A cook pushes this part in by 3.5 mm, with up to 35 N, and turns it through 160 degrees to run a gas stove; someone may also force it against its end stop with 2 N m. It sits on an 8 mm brass stem with a flat, 6.5 mm across, whose tip stands 20 mm out from the front panel's face. The stem has a groove 7.2 mm in diameter and 1.5 mm wide, centred 17 mm out. A fixed ring surrounds the part: 47 mm inside diameter, with its floor 1 mm below the panel's face. It must show its setting, be usable with wet or greasy fingers, and pull off by hand so that screws behind it can be reached. 100,000 are needed a year.

Wet fingers need something to hold, so a waisted bar about 40 mm long rises 14 mm from the knob's face. A sunk pointer at one end shows the setting.

The skirt is 46 mm across and ends 3 mm out from the panel. Pushed home, it stops 0.5 mm short of the ring's floor.

It is injection moulded in black ABS. The bar is hollow and most walls are about 2 mm, which keeps sink marks small but does not rule them out. The hub is about 3 mm thick at the flat and at the round opposite, and only about 1 mm is left under the pointer. The hub therefore cools last and may leave a sink mark on top of the bar, where a fine texture in the mould would hide a slight one.

Torque goes through the stem's flat, which bears over its whole width; the flanks of the bore are relieved. The bore is drafted at its mouth and straight further in, where it grips. A crush rib of 0.2 mm takes up the scatter of moulding. A round bead, 0.3 mm high, drops into the stem's groove: it holds the knob in use and rides out under a firm pull. The 2 N m on the plastic flat should be tested.

The model, in CadQuery:

```python
"""Knob."""

import math

import cadquery as cq

STEM_D, STEM_FLAT = 8, 2.5  # gas knob stem 8 x 6.5
TIGHT = 0.03
KNOB_R, KNOB_FACE, GRIP_TOP = 23, 10, 24
KNOB_BACK = 3
KNOB_WALL = 2
HUB_Z = 4
STEM_TIP = 20
CRUSH = 0.2
BEAD = 0.3
BEAD_Z = 17
GRIP_LOBE, GRIP_WAIST, GRIP_REACH = 8.7, 6.5, 11.5


def stem_section(play, z=0):
    r, flat = STEM_D / 2 + play, STEM_FLAT + play
    x = math.sqrt(r**2 - flat**2)
    return (
        cq.Workplane("XY", origin=(0, 0, z))
        .moveTo(-x, flat)
        .threePointArc((0, -r), (x, flat))
        .close()
    )


def grip_outline(z, inset):
    """The waisted outline of the grip at height z, drafted by 6 degrees from the knob's face."""
    inset += (z - KNOB_FACE) * math.tan(math.radians(6))
    lobe, waist = GRIP_LOBE - inset, GRIP_WAIST - inset
    hollow = (waist**2 + GRIP_REACH**2 - lobe**2) / (2 * (lobe - waist))
    x, y = (waist + hollow) * lobe / (lobe + hollow), GRIP_REACH * hollow / (lobe + hollow)
    return (
        cq.Workplane("XY", origin=(0, 0, z))
        .moveTo(x, -y)
        .threePointArc((waist, 0), (x, y))
        .threePointArc((0, GRIP_REACH + lobe), (-x, y))
        .threePointArc((-waist, 0), (-x, -y))
        .threePointArc((0, -GRIP_REACH - lobe), (x, -y))
        .close()
        .val()
    )


def grip(inset):
    """The waisted, arched grip bar, or the room so far inside it."""
    bottom, top = KNOB_FACE - inset, GRIP_TOP + 1 - inset
    bar = cq.Solid.makeLoft([grip_outline(bottom, inset), grip_outline(top, inset)], True)
    arch = cq.Workplane("YZ", origin=(-20, 0, GRIP_TOP - 80)).circle(80 - inset).extrude(40)
    return cq.Workplane(obj=bar).intersect(arch).faces(">Z").edges().fillet(2.5 - inset)


# the hub narrows downwards from the top of the grip
hub = (
    stem_section(3)
    .extrude(GRIP_TOP - HUB_Z, taper=1.2)
    .rotate((0, 0, 0), (0, 1, 0), 180)
    .translate((0, 0, GRIP_TOP))
)

knob = (
    cq.Workplane("XZ")
    .polyline([
        (0, KNOB_FACE),
        (KNOB_R - 0.1, KNOB_FACE),
        (KNOB_R + 0.1, KNOB_BACK),
        (KNOB_R - KNOB_WALL + 0.1, KNOB_BACK),
        (KNOB_R - KNOB_WALL - 0.1, KNOB_FACE - KNOB_WALL),
        (0, KNOB_FACE - KNOB_WALL),
    ])
    .close()
    .revolve(360, (0, 0, 0), (0, 1, 0))
)
knob = knob.edges("%CIRCLE").edges(cq.selectors.RadiusNthSelector(0)).fillet(0.5)
knob = knob.faces(">Z").edges().fillet(1.2)

# the grip, with a fillet around its foot
knob = knob.union(grip(0))
knob = knob.edges(
    cq.selectors.BoxSelector((-10, -21, KNOB_FACE - 0.5), (10, 21, KNOB_FACE + 0.5), boundingbox=True)
).fillet(1.2)

# hollow around the hub
knob = knob.cut(grip(KNOB_WALL).cut(hub))
knob = knob.union(hub.intersect(cq.Workplane("XY").box(20, 20, KNOB_FACE, centered=(True, True, False))))

# the whole flat and the round opposite it carry the torque; the flanks are relieved
r, top, bottom = STEM_D / 2 + 0.4, STEM_FLAT - 0.4, -STEM_FLAT - 0.4
x_top, x_bottom = math.sqrt(r**2 - top**2), math.sqrt(r**2 - bottom**2)
relief = (
    cq.Workplane("XY", origin=(0, 0, HUB_Z))
    .moveTo(-x_top, top)
    .threePointArc((-r, 0), (-x_bottom, bottom))
    .lineTo(x_bottom, bottom)
    .threePointArc((r, 0), (x_top, top))
    .close()
    .extrude(STEM_TIP - HUB_Z, taper=1)
)
knob = knob.cut(relief)

# drafted at the mouth, straight where it grips
knob = knob.cut(stem_section(0.06, HUB_Z).extrude(STEM_TIP - HUB_Z, taper=0.55))
knob = knob.cut(stem_section(-TIGHT).extrude(STEM_TIP))

# crush rib, which takes up the moulding's scatter
knob = knob.union(
    cq.Workplane("XY", origin=(0, CRUSH - STEM_D / 2 - 0.4, BEAD_Z - 5)).circle(0.4).extrude(5)
)

# bead in the stem's groove, round so that a firm pull frees the knob
knob = knob.union(
    cq.Workplane("YZ", origin=(-1, BEAD - STEM_D / 2 - 1, BEAD_Z)).circle(1).extrude(2)
)

knob = knob.cut(stem_section(-0.6, STEM_TIP).extrude(GRIP_TOP - KNOB_WALL - STEM_TIP, taper=1))

# pointer
slot = (
    cq.Workplane("XY", origin=(0, 11, GRIP_TOP - 1.8))
    .transformed(rotate=(-8, 0, 0))
    .slot2D(8.5, 3.2, 90)
    .val()
)
pointer = cq.Solid.extrudeLinear(cq.Face.makeFromWires(slot), cq.Vector(0, 0, 3))
knob = knob.cut(cq.Workplane(obj=pointer))

result = knob
```
